Twelve arc magnets are glued to a servo motor's steel rotor core, 23 mm across, in two rows of six, and something has to give each its place while the glue sets and then stay in the rotor. Every magnet spans 55° of its 60° pitch, is 12.5 mm long and 1.2 mm thick at its edges, and lies on a 0.03 mm glue film; the second row is turned 10° from the first to cancel cogging, and that angle must come from this part. The core is 26 mm long between its end rings, so 1 mm is left for both the gap between the rows and any play, a band of 14.33 mm inner radius goes over everything, the rotor runs warm, and the yearly need is 20,000.

A thin ring between the rows, with fingers reaching into the gaps on both sides, sets pitch and stagger in one piece. No fixture has to be indexed by hand.

The ring is 0.8 mm thick, which leaves 0.2 mm of the spare length as play. Its bore of 23.06 mm slides over the core with the same glue film as the magnets, and its outside of 26.4 mm stays well under the band.

Six fingers point each way, the second set turned by 10°. Each spans 4.6° of a 5° gap, so a magnet has 0.08 mm of play in all. They are 1.2 mm thick, level with the magnets' edges, and 3 mm long: enough to guide a magnet while the rest of the gap stays open.

Injection-moulded PBT-GF30 holds these angles from part to part, does not disturb the field and stands the rotor's heat.

CAD program (build123d, mm):

```python
"""Magnet cage. Lies between the two rows. Its fingers stand in their gaps, so that each magnet has a place of its own; they are magnetised once the glue has set."""

import math
from build123d import *

POLES = 6
STAGGER = 10
CORE_D = 23
MAGNET_EDGE = 1.2
GLUE = 0.03
CAGE_D, CAGE_T, FINGER_L, FINGER_ARC = 26.4, 0.8, 3, 4.6  # the cage sets the magnets' pitch and the rows' stagger
BASE = (Align.CENTER, Align.CENTER, Align.MIN)


def polar(r, angle):
    return r * math.cos(math.radians(angle)), r * math.sin(math.radians(angle))


seat = CORE_D / 2 + GLUE
with BuildPart() as cage:
    Cylinder(CAGE_D / 2, CAGE_T, align=BASE)
    for row, z in enumerate((-FINGER_L, CAGE_T)):
        with BuildSketch(Plane.XY.offset(z)):
            with PolarLocations(0, POLES, 180 / POLES + row * STAGGER):
                Polygon((0, 0), polar(CAGE_D, -FINGER_ARC / 2), polar(CAGE_D, FINGER_ARC / 2), align=None)
            Circle(seat + MAGNET_EDGE, mode=Mode.INTERSECT)
        extrude(amount=FINGER_L)
    Hole(seat)

result = cage.part
```
